When a press's slide sinks, its weight would run the crank ahead of the gear, and a pawl on its hub must prevent that by dropping into a notched cap on the crankshaft. From the shaft's axis, with u along the notch's step and v along its flat floor, the cap's radius is 155 mm, the floor lies at u 143, and the pawl swings on a 24 mm shoulder, 20.25 mm long, at u 150, v 100; a spring of about 35 N pulls it toward a post at u 182, v -55, and the cap begins 3.2 mm off the hub's face and is 19.5 mm thick. The slide puts 650 N m on the crank, which is 4.4 kN at the step, while with the crank at rest the gear carries the pawl over three notches a turn at 37 rpm, in greasy dust; 40 a year.

The step pushes at a mean radius of 149 mm and the pivot lies at 150, so the load runs almost straight through it and doesn't throw the pawl out. It reaches 99 mm from pivot to tip, which leaves 1 mm of play at the step.

It overlaps the cap by 16 mm, and about 10 mm of the tip's height bears, so the pressure is 4,400 / (16 x 10) = 28 MPa. Wear matters more. With the crank at rest the pawl drops 3 x 37 = 111 times a minute. I therefore take C45, and harden the tip and the sole, which lies flat on the notch's floor, by induction to 50 HRC.

The outline is laser-cut from plate, and both faces are ground to 19.5 mm. Rolled plate varies too much to run on a 20.25 mm shoulder. The spring's pin sits 32 mm outward of the pivot, which gives the pull its lever.

The part in OpenSCAD (millimetres):

```openscad
// Counter pawl. It rides on the gear's hub, and trails over the end cap while the crank stands. On the down stroke it bears the slide's weight, 650 N m.
// The origin is on the pivot's axis, at the hub's face; x runs along u, y along v, and z away from the hub.

$fn = 96;

CROSS_PIN = [8, 50];  // only the 8 is used here: the diameter of the pin that the spring hooks on
PIVOT_D = 24;
ARM_PIN_D = CROSS_PIN[0];
NOTCH_R = 143;  // the notch's floor, from the shaft's axis
NOTCH_PLAY = 1;
COUNTER_PIVOT = [150, 100];
COUNTER_EYE_D = 44;
COUNTER_ANCHORS = [[182, 60], [182, -55]];
LEVER_T = 20;
FACED_T = 19.5;

COUNTER_TIP = [NOTCH_R, NOTCH_PLAY] - COUNTER_PIVOT;
COUNTER_PIN = COUNTER_ANCHORS[0] - COUNTER_PIVOT;

sole = COUNTER_TIP[0];
tip = COUNTER_TIP[1];
lug = COUNTER_PIN[0];
waist = COUNTER_PIN[1];

function xy(p) = [p[0], p[1]];
function unit(v) = v / norm(v);

// The arc of radius r that rounds corner p, between its neighbours a and b.
function arc(a, p, b, r, steps = 24) =
    let (
        u = unit(a - p),
        v = unit(b - p),
        centre = p + (u + v) * r / abs(cross(u, v)),
        start = atan2(-u[1], -u[0]) - 90,
        turn = 180 - acos(u * v)
    )
    [for (i = [0:steps]) let (t = start + turn * i / steps) centre + r * [cos(t), sin(t)]];

// A convex polygon, counterclockwise; a third number rounds that corner.
module outline(points) {
    n = len(points);
    polygon([
        for (i = [0:n - 1])
            let (p = points[i])
            each len(p) > 2
                ? arc(xy(points[(i + n - 1) % n]), xy(p), xy(points[(i + 1) % n]), p[2])
                : [p]
    ]);
}

module pawl() {
    linear_extrude(height = FACED_T)
        difference() {
            union() {
                outline([
                    [sole, 0],
                    [sole, tip, 2],
                    [sole + LEVER_T, tip, 4],
                    [lug + LEVER_T, waist, LEVER_T],
                    [COUNTER_EYE_D / 2 - 2, 0]
                ]);
                circle(d = COUNTER_EYE_D);
            }
            circle(d = PIVOT_D);
            translate(COUNTER_PIN) circle(d = ARM_PIN_D);
        }
}

pawl();
```
